- Outer body of a barefoot prosthetic foot. It seals a wooden ankle core and foam blocks, and bends with them. 16,000 a year.
- Heights are from the floor. The tread's top is at 5 mm.
- The cord-wrapped wood is an oval of 51.2 × 59 mm at 72 mm and 37.9 × 45 mm at 114 mm; bare wood ends at 116.5 mm.
- A plastic shank is pushed down over the ankle. Its bore is 57.0 × 64.7 mm at 74 mm and 42.4 × 49.4 mm at 120 mm. Its rounded lower edge is at 66 mm. It brings up to 2,240 N.
- Four 4 mm wood screws enter at 76 mm, 90 degrees apart, the front one 11 degrees inward.
- The shin leans forward up to 35 degrees; the toes rise 25.
- A sandal's 5 mm post sits beside the big toe.
- The foot may be 235 × 95 mm. It works in water and mud.

The foot must stretch, seal and carry load through its ankle, so I make the skin as one piece of natural rubber, cured round the finished core in a die. It is closed over the wood, with 3.5 mm on top, less 1 mm in a small dimple, and 3.5 mm over the cord.

The ankle is a cone, 62 × 70 mm at 60 mm height and 43 × 50 mm at 120 mm. It stands 0.3 mm proud of the shank's bore all round, so weight tightens the fit. Below it a free neck leaves room for the shank's edge when the shin leans.

The screw holes are pierced after curing, at 2.5 mm, so the rubber closes on the 4 mm threads. The toes belong to the same moulding, which leaves no seam at their bend. They are parted by shallow clefts; in the one beside the big toe a 2.5 mm slit runs right through and ends in a 5 mm eye that holds the post.

The part in build123d (millimetres):

```python
"""Skin. One unbroken piece from the top of the stub to the tips of the toes, which seals the wood."""

import math
from functools import cache
from itertools import pairwise
from build123d import *

SOLE = 5
ANKLE_Z = 60  # underside of the ankle block
NECK_TOP = 68
STUB_TOP, STUB_EDGE, DIMPLE = 120, 2, (10, 1)  # its flat top has a round edge, and a dimple: across and deep
STUB_BASE, STUB_TIP = (62, 70), (43, 50)  # across and along the foot: a cone of 9 degrees, on which the shank bears
FOOT = [  # contours in the foot's frame, where the toes point to -Y: height, heel end (x, y), toe end (x, y), then x of the inner and of the outer side at seven stations from heel to toe
    (0, 11, 35, 13, -171, 0, -10, -14, -11, -18, -14, 0, 20, 28, 31, 40, 55, 50, 28),
    (2, 11, 41, 12, -176, -2, -15, -21, -20, -24, -18, -3, 23, 32, 35, 45, 60, 53, 30),
    (6, 11, 46, 12, -179, -4, -19, -25, -25, -27, -21, -5, 26, 35, 38, 48, 63, 55, 31),
    (10, 11, 47.5, 11, -178.5, -5, -19, -26.5, -27, -28, -22, -6, 27, 36, 39, 48, 63, 55, 30),
    (14, 11, 48, 10, -175, -5, -19, -27, -27.5, -28, -22, -7, 27, 36, 39, 47, 61, 52, 28),
    (17, 10.5, 48, 7, -168, -5, -19, -27, -27.5, -28, -23, -9, 26.5, 35.5, 38.5, 45, 55, 46, 25),
    (20, 10, 47.5, 3, -156, -5, -19, -27, -27.5, -28, -24, -12, 26, 35, 37.5, 42, 47, 38, 20),
    (27, 9, 46, -2, -128, -6, -19, -27, -28, -27, -24, -15, 23, 32, 35, 36.5, 37, 29, 14),
    (35, 7, 43, -1, -97, -7, -19, -27, -28, -26, -22, -13, 20, 29, 33, 33.5, 32, 26, 13),
    (42, 5.5, 40, 1, -70, -8, -19, -27, -28.5, -26, -20, -10, 17, 26.5, 31, 32, 30, 24, 13),
    (47, 4, 38, 0, -51, -9, -19.5, -27, -29, -26, -19, -10, 15.5, 25, 30, 31.5, 29, 22, 12),
    (52, 2.5, 36.5, 0, -41, -10, -20.5, -27.5, -30, -27, -19.5, -10, 14, 24, 29.5, 31, 27.5, 20.5, 10.5),
    (57, 1, 35.5, 0, -37, -11, -21.5, -28, -30.5, -28, -21, -11, 13, 23, 29, 31, 28, 21, 11),
    (61, 0, 35, 0, -35.5, -12, -22, -28.5, -31, -28.5, -22, -12, 12, 22, 28.5, 31, 28.5, 22, 12),
]
STATIONS = [k * math.pi / 8 for k in range(1, 8)]
TOE_SPLAY = 14  # the toes point outward
ON_TOES = Rot(0, 0, TOE_SPLAY)
TOE_ROOT, ROOT_SLANT = -123, 22  # in the toes' frame: where the forefoot block ends, and the slant of that end
ON_BREAK = Rot(0, 0, TOE_SPLAY + ROOT_SLANT)  # skin, sole and sole ply have their own X along that end
TOES = [(-32, -175, 22), (-12.5, -173, 16), (2.5, -166, 14), (16, -155, 13), (28, -141, 13)]  # middle, tip, width
CLEFTS = [(-21, -175, 46), (-4.5, -170, 42), (9.5, -162, 38), (22.5, -150, 32)]  # x, y of the mouth, length
CLEFT_WIDTH, CLEFT_DRAW = 7, [(-1, 7), (0, 7), (0.3, 11), (0.55, 10), (1, 0), (9, 0)]  # to each side; at each share of its length, how far it draws the contours back
CLEFT_POINTS, FLANK_POINTS = 8, 20
SLIT_DEPTH, SLIT_WIDTH, SLIT_EYE = 36, 2.5, 5  # beside the big toe: a sandal's post snaps into the eye at its end
TOENAIL_BACK, TOENAIL_RADII, TOENAIL_DEPTH = 0.6, (0.3, 0.33), 0.7  # from the tip and its size, as shares of the toe's width
SKIN, CORD, SHELL = 4.5, 1, 2
PLY_COVER = 2  # rubber between the sole ply and the slit
CORE_PLAN = (0, 11, 40.5, 11, -165, -1.5, -14, -19.5, -19.5, -21.5, -17, -5, 22, 29.5, 32, 41, 53, 47, 25)  # the template round which heel and forefoot block are cut, as for the foot
CORE = [  # the contours to which they are then carved
    (4, 11, 44, 11, -176, -2.5, -16, -22.5, -23, -24, -19, -5, 25, 33, 35.5, 44, 59, 52, 29),
    (12, 11, 43.5, 8.5, -169, -2.5, -15.5, -22.5, -23, -23.5, -19, -6.5, 24.5, 32, 34.5, 42.5, 55.5, 46.5, 25),
    (18, 10, 43.5, 0.5, -145.5, -2.5, -15, -22, -23, -23.5, -22, -12.5, 23.5, 31, 33.5, 37.5, 41.5, 33, 16.5),
    (24, 9, 42, -2.5, -121.5, -3, -14.5, -22, -23.5, -23, -21.5, -14.5, 21, 28.5, 31, 33, 34, 27, 13),
    (31, 7.5, 40, -0.5, -94.5, -4, -14.5, -22, -23.5, -22.5, -20, -12.5, 18.5, 26, 29.5, 30, 29.5, 24.5, 12.5),
    (38, 6, 37, 1, -67, -5.5, -14.5, -22, -24, -22.5, -18.5, -10, 15.5, 23.5, 27.5, 28, 27, 22.5, 12.5),
    (44, 4, 34.5, 0.5, -46, -6.5, -15, -22, -24.5, -23, -17, -9, 14, 22, 26, 27, 25.5, 20, 11),
    (50, 2.5, 32.5, 0, -35, -8, -16.5, -23, -25.5, -24, -17.5, -9, 12.5, 20.5, 25.5, 26.5, 24.5, 18.5, 10),
]
HEEL_LEAN = 11  # above its shell, the heel block's inner side leans out so far, to lie under all of the wood
HEEL_FRONT = -20  # the heel's shell ends here, and the forefoot block begins
PLY_TOP = SOLE + CORD
HEEL_BASE, SHELL_RIM, LID_Z, WRAP_TOP, BLOCK_TOP = PLY_TOP + SHELL, 18, ANKLE_Z - SHELL, STUB_TOP - 6, STUB_TOP - 3.5
BIG_CORE, SMALL_CORE = (26, 12, 8), (15, 7, 4)  # length, width, thickness
CORD_SIDES, CORD_TIP, CORD_TOP = (-12, 12), -112, 72  # the long cord's two edges, its end on the forefoot block, and its end on the wood, where the wrap begins
SCREW_Z, SCREW_TURN, SCREWS = 76, -11, 4
SCREW_PIERCE = 2.5  # the holes in the rubber are narrower than the thread's root, so it closes on each screw and keeps the wood dry
SHANK_WALL = 4
WAIST_Z, WAIST_WALL, CALF_Z = 132, 8, 246  # below the calf the hot pipe is gathered, and is thickest where it is narrowest and a step bends it most
WALLS = [(ANKLE_Z, SHANK_WALL), (STUB_TOP, WAIST_WALL), (WAIST_Z, WAIST_WALL), (156, 7), (202, 5), (CALF_Z, SHANK_WALL)]  # height and wall
ANKLE_TAPER = ((STUB_BASE[1] - STUB_TIP[1]) / 2 - (WAIST_WALL - SHANK_WALL)) / (STUB_TOP - ANKLE_Z)  # of the shank's face over the stub
STUB_GRIP = 0.3  # its end shrinks this far into the stub's rubber


def blend(rows, step, sideways=1):
    """Rows at even steps, on curves that pass through the given ones and never overshoot them; with sideways 0, at even heights."""
    spans = [math.hypot(b[0] - a[0], sideways * max(abs(v - u) for u, v in zip(a[1:5], b[1:5]))) for a, b in pairwise(rows)]
    rates = [[(v - u) / h for u, v in zip(a, b)] for (a, b), h in zip(pairwise(rows), spans)]
    slopes = [rates[0], *([2 * p * q / (p + q) if p * q > 0 else 0 for p, q in zip(a, b)] for a, b in pairwise(rates)), rates[-1]]
    out, count = [], round(sum(spans) / step)
    for i in range(count):
        s, k = i * sum(spans) / count, 0
        while s > spans[k]:
            s, k = s - spans[k], k + 1
        t, h = s / spans[k], spans[k]
        out.append([(1 + 2 * t) * (1 - t) ** 2 * a + t * (1 - t) ** 2 * h * p + t * t * (3 - 2 * t) * b + t * t * (t - 1) * h * q for a, b, p, q in zip(rows[k], rows[k + 1], slopes[k], slopes[k + 1])])
    return [*out, list(rows[-1])]


def contour(ring):
    """The face inside a smooth curve through a ring of points."""
    return Face(Wire([Edge.make_spline(ring, periodic=True, parameters=list(range(len(ring) + 1)))]))


def lofted(rings):
    with BuildPart() as body:
        loft([contour(ring) for ring in rings], clean=False)
    return body.part


def inset(rings, wall):
    """The rings of the surface that lies one wall further in, each at its old height."""
    out = []
    for i, ring in enumerate(rings):
        below, above = rings[max(i - 1, 0)], rings[min(i + 1, len(rings) - 1)]
        normals = [(ring[(k + 1) % len(ring)] - ring[k - 1]).cross(above[k] - below[k]).normalized() for k in range(len(ring))]
        out.append([p - Vector(n.X, n.Y) * (wall / (n.X**2 + n.Y**2)) for p, n in zip(ring, normals)])
    return out


def row_at(rows, z):
    """The row at that height, straight between its neighbours."""
    low, high = next(pair for pair in pairwise(rows) if pair[1][0] >= z)
    return [u + (v - u) * (z - low[0]) / (high[0] - low[0]) for u, v in zip(low, high)]


def between(x0=-300, x1=300, y0=-300, y1=300, z0=-10, z1=700):
    return Solid.make_box(x1 - x0, y1 - y0, z1 - z0, Plane((x0, y0, z0)))


def foot_ring(z, heel_x, heel_y, toe_x, toe_y, *xs):
    ys = [heel_y + (toe_y - heel_y) * (1 - math.cos(t)) / 2 for t in STATIONS]
    inner, outer = ([Vector(x, y, z) for x, y in zip(side, ys)] for side in (xs[:7], xs[7:]))
    return [Vector(heel_x, heel_y, z), *inner, Vector(toe_x, toe_y, z), *outer[::-1]]


def stub_radii(z, less=0):
    """Half the stub's width and length at that height."""
    return [(u + (v - u) * (z - ANKLE_Z) / (STUB_TOP - ANKLE_Z)) / 2 - less for u, v in zip(STUB_BASE, STUB_TIP)]


def stub_row(z, less=0):
    a, b = stub_radii(z, less)
    return (z, 0, b, 0, -b, *(-a * math.sin(t) for t in STATIONS), *(a * math.sin(t) for t in STATIONS))


def stub(top, less=0):
    return lofted([foot_ring(*stub_row(z, less)) for z in (ANKLE_Z, top)])


def toed(ring):
    """A contour with the clefts between the toes. Its points crowd round them, and keep to them from one height to the next."""
    fine = [p.rotate(Axis.Z, -TOE_SPLAY) for p in contour(ring).edge().positions([k / 400 for k in range(401)])]
    inner = min(range(200), key=lambda k: fine[k].X)
    gather = 1 - 0.5 * (1 - hump(max(ring[0].Z - 20, 0) / 60))
    marks = []
    for x, *_ in CLEFTS:
        k = next(k for k in range(inner, 400) if fine[k + 1].X > x * gather)
        marks.append(k + (x * gather - fine[k].X) / (fine[k + 1].X - fine[k].X))
    graded = [0.15 * s + 0.85 * s * s * (2.1 - 1.1 * s) for s in (k / FLANK_POINTS for k in range(FLANK_POINTS + 1))]
    spots = [marks[0] * (1 - s) for s in graded[:0:-1]]
    spots += [a + (b - a) * k / CLEFT_POINTS for a, b in pairwise(marks) for k in range(CLEFT_POINTS)]
    spots += [marks[-1] + (400 - marks[-1]) * s for s in graded[:-1]]
    points = [fine[int(s)] + (fine[int(s) + 1] - fine[int(s)]) * (s % 1) for s in spots]
    drawn = lambda p: sum(row_at(CLEFT_DRAW, (p.Y - mouth) / length)[1] * max(1 - abs(p.X - x) / CLEFT_WIDTH, 0) ** 2.5 for x, mouth, length in CLEFTS)
    return [(p + Vector(0, drawn(p))).rotate(Axis.Z, TOE_SPLAY) for p in points]


@cache
def foot_body():
    """One smooth form from the sole and the toes to the flat top of the stub."""
    wide, deep = DIMPLE
    radius = (wide**2 / 4 + deep**2) / (2 * deep)
    with BuildPart() as part:
        add(lofted([toed(foot_ring(*row)) for row in blend([*FOOT, *(stub_row(z) for z in (NECK_TOP, SCREW_Z, STUB_TOP))], 3)]))
        fillet(part.edges().group_by(Axis.Z)[-1], STUB_EDGE)
        with Locations((0, 0, STUB_TOP - deep + radius)):
            Sphere(radius, mode=Mode.SUBTRACT)
    return part.part


def toe_root(x):
    return TOE_ROOT + x * math.tan(math.radians(ROOT_SLANT))


def toe_plan(more=0):
    """All that lies ahead of the forefoot block, grown by more."""
    back = more / math.cos(math.radians(ROOT_SLANT))
    with BuildSketch() as plan:
        Polygon((-90, -220), (90, -220), (90, toe_root(90) + back), (-90, toe_root(-90) + back), align=None, rotation=TOE_SPLAY)
    return plan.sketch


def slit_plan(more=0):
    """The slit for a sandal's post, grown by more."""
    with BuildSketch() as plan:
        with Locations(ON_TOES * Pos(CLEFTS[0][0], CLEFTS[0][1] + SLIT_DEPTH - SLIT_EYE / 2)):
            Circle(SLIT_EYE / 2 + more)
            Rectangle(SLIT_WIDTH + 2 * more, 2 * SLIT_DEPTH, align=(Align.CENTER, Align.MAX))
    return plan.sketch


def template(outline):
    """What a knife leaves when it is led upright round the outline."""
    return Solid.extrude(outline.face().moved(Pos(0, 0, -1)), (0, 0, ANKLE_Z + 1))


@cache
def foot_outside():
    """All that the die holds."""
    with BuildPart() as part:
        add(foot_body())
        for middle, tip, width in TOES:
            above = ON_TOES * Pos(middle, tip + TOENAIL_BACK * width, ANKLE_Z)
            spot, normal = foot_body().find_intersection_points(Axis(above.position, (0, 0, -1)))[0]
            with BuildSketch(Plane(spot, x_dir=normal.cross(Plane(ON_TOES).y_dir), z_dir=normal).offset(-TOENAIL_DEPTH)):
                Ellipse(*(width * share for share in TOENAIL_RADII))
            extrude(amount=4 * TOENAIL_DEPTH, mode=Mode.SUBTRACT)
        add(template(slit_plan()), mode=Mode.SUBTRACT)
    return part.part


def block_plan(more=0):
    """The template of the heel and forefoot blocks, grown by more."""
    ring = foot_ring(*CORE_PLAN)
    return contour(inset([ring, [p + Vector(0, 0, 1) for p in ring]], -more)[0])


@cache
def core(more=0):
    """The blocks as they are carved, with the lid and the wood on them, grown by more."""
    base = stub_row(ANKLE_Z, SKIN - more)[1:]
    rings = inset([foot_ring(*row) for row in blend([*CORE, (LID_Z, *stub_row(ANKLE_Z, SKIN)[1:])], 2, sideways=0)], -more)
    with BuildPart() as part:
        add(lofted([*rings[:-1], foot_ring(LID_Z, *base)]))
        add(lofted([foot_ring(z, *base) for z in (LID_Z, ANKLE_Z)]))
        add(stub(BLOCK_TOP, SKIN - more))
    return part.part


def heel_room():
    """What the knife leaves of the heel block's sheets, before they are carved."""
    ends, inner, outer = CORE_PLAN[1:5], CORE_PLAN[5:12], CORE_PLAN[12:]
    with BuildPart() as part:
        loft([contour(foot_ring(z, *ends, *(x - lean for x in inner), *outer)) for z, lean in ((0, 0), (SHELL_RIM + 1, 0), (ANKLE_Z, HEEL_LEAN))], ruled=True)
        add(between(y0=HEEL_FRONT + SHELL, z0=HEEL_BASE, z1=LID_Z), mode=Mode.INTERSECT)
    return part.part


def forefoot_room():
    """The same for the forefoot block, which ends short of the toes."""
    with BuildPart() as part:
        add(template(block_plan()))
        add(between(y1=HEEL_FRONT, z0=PLY_TOP, z1=LID_Z), mode=Mode.INTERSECT)
        add(template(toe_plan()), mode=Mode.SUBTRACT)
    return part.part


def carved(room):
    with BuildPart() as part:
        add(core())
        add(room, mode=Mode.INTERSECT)
    return part.part


def toe_core_places():
    """The middle of each toe core's underside, at its rear end."""
    return [ON_TOES * Pos(middle, toe_root(middle), PLY_TOP) for middle, _, _ in TOES]


def toe_core_outline(length, width):
    half, shift = width / 2, toe_root(width / 2) - TOE_ROOT
    with BuildSketch() as outline:
        Polygon((-half, -length), (half, -length), (half, shift), (-half, -shift), align=None)
        fillet(outline.vertices().group_by(Axis.Y)[0], half - 1)
    return outline.sketch


def toe_core(length, width, thickness):
    with BuildPart() as part:
        extrude(toe_core_outline(length, width), thickness)
    return part.part


def make_big_toe_core():
    return toe_core(*BIG_CORE)


def make_toe_core():
    return toe_core(*SMALL_CORE)


def under_cord():
    """The long cord with all that lies behind it."""
    return core(CORD) & between(*CORD_SIDES, CORD_TIP, HEEL_FRONT, HEEL_BASE, CORD_TOP)


def make_long_cord():
    """It runs where the shin's tendons would, from the wood down the instep. A squat slackens it; it is taut when the foot is pulled out of mud."""
    with BuildPart() as part:
        add(under_cord())
        add(core(), mode=Mode.SUBTRACT)
    return part.part


def wrapped_wood():
    return stub(WRAP_TOP, SKIN - CORD) & between(z0=CORD_TOP)


def shell_outside():
    return template(block_plan(SHELL)) & between(y0=HEEL_FRONT, z0=PLY_TOP, z1=SHELL_RIM)


def wrapped_core():
    """Blocks, shell, toe cores and cord as they go into the die."""
    with BuildPart() as part:
        add(carved(between(z0=LID_Z) + heel_room() + forefoot_room()))
        for solid in (wrapped_wood(), shell_outside(), make_long_cord()):
            add(solid)
        extrude(Pos(0, 0, SOLE) * sole_ply_outline(), CORD, dir=(0, 0, 1))
        for k, place in enumerate(toe_core_places()):
            add(place * (make_toe_core() if k else make_big_toe_core()))
    return part.part


def screw_planes():
    """For each ankle screw, in the foot's frame: on the shank's face, with Z pointing square out of it."""
    a, b = stub_radii(SCREW_Z, STUB_GRIP - shank_wall(SCREW_Z))
    ways = [Vector(0, -1).rotate(Axis.Z, SCREW_TURN + 360 * k / SCREWS) for k in range(SCREWS)]
    return [Plane(way / math.hypot(way.X / a, way.Y / b) + Vector(0, 0, SCREW_Z), x_dir=way * ANKLE_TAPER - Vector(0, 0, 1), z_dir=way + Vector(0, 0, ANKLE_TAPER)) for way in ways]


@cache
def cured_skin():
    """As it comes from the die, in the foot's frame."""
    with BuildPart() as part:
        add(foot_outside())
        for room in (between(z1=SOLE), wrapped_core()):
            add(room, mode=Mode.SUBTRACT)
    return part.part


@cache
def sole_ply_outline():
    with BuildSketch() as outline:
        add(block_plan(SHELL))
        add(slit_plan(PLY_COVER), mode=Mode.SUBTRACT)
    return outline.sketch


def shank_wall(z):
    return row_at(WALLS, min(z, CALF_Z))[1]


def hump(share):
    """1 at 0, and smoothly down to nothing at -1 and 1."""
    return math.cos(math.pi / 2 * share) ** 2 if abs(share) < 1 else 0


with BuildPart() as part:
    add(ON_BREAK.inverse() * cured_skin())
    with Locations(*(ON_BREAK.inverse() * plane.location for plane in screw_planes())):
        Hole(SCREW_PIERCE / 2, depth=shank_wall(SCREW_Z) + SKIN)

result = part.part
```
